Each end of a tool cart needs a panel between its middle and top trays, on which users hang tools where they like. It also props the drawer's supports and braces the frame against sideways sway. We make 40,000 a year.

Take the top face of the middle tray's floor as zero height; the tray's rim stands to 51 mm. The panel stands on it and reaches the underside of a drawer support at 300.5 mm. M6 bolts join it at both levels, 16.5 mm inboard of the tray rim's inner face and 130 mm either side of the cart's centreline.

The corner legs leave an opening 390 mm wide, just outside the rim. Leg bolts, with nuts 14.2 mm across the flange, stand up to 5 mm in past the rim, 215 mm either side of the centreline.

The hooks are 3.5 mm wire with two ends 39 mm apart, entering tilted by 30 degrees. Once hung, a hook runs down the panel's outer face to 31 mm below the centres of its holes, and its wire stands nearly 4 mm out from that face even at the top of the run. Four hooks may carry 20 N each.

A single sheet can do all three jobs: 0.8 mm DC01, gang pierced, flanged inward at top and bottom, then powder coated.

It is 400 mm wide. That laps the legs by 5 mm a side, so no slot shows, and clears the leg nuts by about 8 mm. Its outer face stands 1.5 mm inside the rim. The height is the full 300.5 mm, so the drawer support rests on the panel and doesn't hang from its bolts. Both flanges are 28 mm deep, with two 7 mm holes each, 15 mm from the outer face.

The holes are 6.4 mm. A 3.5 mm wire tilted by 30 degrees needs about 4.5 mm of height in this sheet, so it enters freely even when coated. Columns are 39 mm apart to suit the hooks, nine of them; seven rows stand 30 mm apart. The lowest row is 100 mm up, where a hook clears the rim by about 18 mm. A further row at 70 mm would still be above the tray's rim, but no hook could hang in it: the hook would reach down to 39 mm, 12 mm below the rim's top, and its wire needs nearly 4 mm where the rim leaves 1.5 mm.

The part in FreeCAD (millimetres):

```python
"""Pegboard. Its flanges lie on the middle tray's floor and under a slide carrier's flange."""

import FreeCAD as App
import Part
from FreeCAD import Vector

HEIGHT = 740
CASTER_H = 80
TRAY_T = 1
PEG_T = 0.8
CARRIER_T = 1.5
BEARER_T = 2
BEND_R, CORNER_R = 1, 1  # inside radius in thin sheet; least radius on a blank's outline
BOLT_HOLE = 7
TRAY_H = 52
BOTTOM_Z, TOP_Z = CASTER_H + BEARER_T, HEIGHT - TRAY_H
TRAY_PITCH = (TOP_Z - BOTTOM_Z) / 2
PEG_W, PEG_H = 400, TRAY_PITCH - TRAY_T - CARRIER_T
PEG_HOLE, PEG_COLUMNS, PEG_ROWS, PEG_ACROSS, PEG_UP, PEG_FIRST = 6.4, 9, 7, 39, 30, 100  # hooks clear the tray's rim
PEG_FLANGE, PEG_BOLT_IN, PEG_BOLT_SPAN = 28, 15, 260
SIDES = (-1, 1)
PEG_HOLES = [((i - (PEG_COLUMNS - 1) / 2) * PEG_ACROSS, PEG_FIRST + j * PEG_UP)
             for i in range(PEG_COLUMNS) for j in range(PEG_ROWS)]
X, Y, Z = Vector(1, 0, 0), Vector(0, 1, 0), Vector(0, 0, 1)


def edges_at(shape, direction, x):
    """Straight edges along a direction, at the given x."""
    return [e for e in shape.Edges
            if abs(e.CenterOfMass.x - x) < 1e-5
            and abs(e.tangentAt(e.FirstParameter).dot(direction)) > 0.999]


inside = Part.makeBox(PEG_FLANGE, PEG_W, PEG_H - 2 * PEG_T, Vector(PEG_T, -PEG_W / 2, PEG_T))
inside = inside.makeFillet(BEND_R, edges_at(inside, Y, PEG_T))

board = Part.makeBox(PEG_FLANGE, PEG_W, PEG_H, Vector(0, -PEG_W / 2, 0))
board = board.makeFillet(BEND_R + PEG_T, edges_at(board, Y, 0))
board = board.cut(inside)
board = board.makeFillet(CORNER_R, edges_at(board, Z, PEG_FLANGE))

holes = [Part.makeCylinder(PEG_HOLE / 2, PEG_FLANGE, Vector(0, y, z), X) for y, z in PEG_HOLES]
holes += [Part.makeCylinder(BOLT_HOLE / 2, PEG_H, Vector(PEG_BOLT_IN, sy * PEG_BOLT_SPAN / 2, 0), Z)
          for sy in SIDES]
board = board.cut(holes)

result = board
Part.show(result)
```
